One lift cylinder of the screed swings between the cheeks of a fork on two short pins, one from each side. I need that pin, 120 a year.

Datum: the outer face of the boss on the cheek, measuring inward. Boss and cheek are reamed 25 over the first 26 mm. The boss is 50 across, with a 6 mm cross hole 7 from its outer face for a spring pin. Then comes the cylinder's plain bush, bore 25, from 26.2 to 37.7. The cylinder's tube begins at 39.5, and nothing may touch it.

When the blade jams, the pin carries 27 kN at the middle of the bush; in ordinary work it is 9 kN. The cylinder rocks slowly by up to 21 degrees. The pin itself must not turn or creep out, yet must come out for service. Wet cement is everywhere.

The length is settled between the bush and the tube. The shank is 39 long: it passes the bush's end by 1.3, so its 1 mm chamfer lies outside the bearing length, and it stops 0.5 short of the tube. A 32 mm head, 3 thick, seats on the boss and fixes that depth.

I turn it from 42CrMo4. At 27 kN the 25 mm section sees 55 MPa in shear. The bush's middle lies 6 mm from the cheek, which adds 160 N m, or about 105 MPa in bending. The shank is 24.96, so it slides into the reamed holes by hand.

A 6 mm cross hole, 7 under the head, lines up with the boss. The spring pin there stops it turning, so all the movement stays in the bush, and it can be driven out again. Zinc plating wouldn't keep rust off in the bush: the rocking would rub it through, and wet cement would then reach bare steel. So the pin is hard-chromed, 0.02 thick, with the shank ground to 24.96 over it; the steel beneath is 24.92. The cross hole and the thread are plugged in the bath, and greased when the pin is fitted.

Once cement grips the pin, it has to be pulled. Its head lies flat on the boss with no gap for a lever, and the tube, 0.5 away, leaves no room for a drift behind it. So it has an M8 thread on its axis, from the head's face into the cross hole, which gives 7 mm of thread. With the spring pin out, a screw there pulls it, against a sleeve that stands on the boss round the head; until then an M8 x 6 grub screw, its socket filled with grease, keeps the cement out.

The part in CadQuery (millimetres):

```python
"""Trunnion pin."""

import cadquery as cq

TRUNNION_D = 25
TRUNNION_L = 39
TRUNNION_HEAD = (32, 3)
KEEPER_AT = 7  # a spring pin through boss and pin; its place counts from the boss's face
SPRING_PIN_D = 6  # nominal diameter: that of the drilled hole
PULLER_THREAD, PULLER_THREAD_L = 8, 9  # M8, from the head's face; its last 2 run out in the cross hole


def make_trunnion_pin():  # pinned in its boss, so that it neither turns nor works out; it is pulled out by its thread
    shank, (head, height) = TRUNNION_D - 0.04, TRUNNION_HEAD  # the shank is ground to this over 0.02 of hard chrome
    pin = (
        cq.Workplane("XY", origin=(0, 0, -height))
        .circle(head / 2)
        .extrude(height)
        .union(cq.Workplane("XY").circle(shank / 2).extrude(TRUNNION_L))
        .faces("<Z or >Z")
        .edges()
        .chamfer(1)
    )
    keeper = (
        cq.Workplane("YZ", origin=(-TRUNNION_D / 2, 0, KEEPER_AT))
        .circle(SPRING_PIN_D / 2)
        .extrude(TRUNNION_D)
    )
    puller = (
        cq.Workplane("XY", origin=(0, 0, -height))
        .circle(PULLER_THREAD / 2)
        .extrude(PULLER_THREAD_L)
    )
    return pin.cut(keeper).cut(puller)


result = make_trunnion_pin()
```
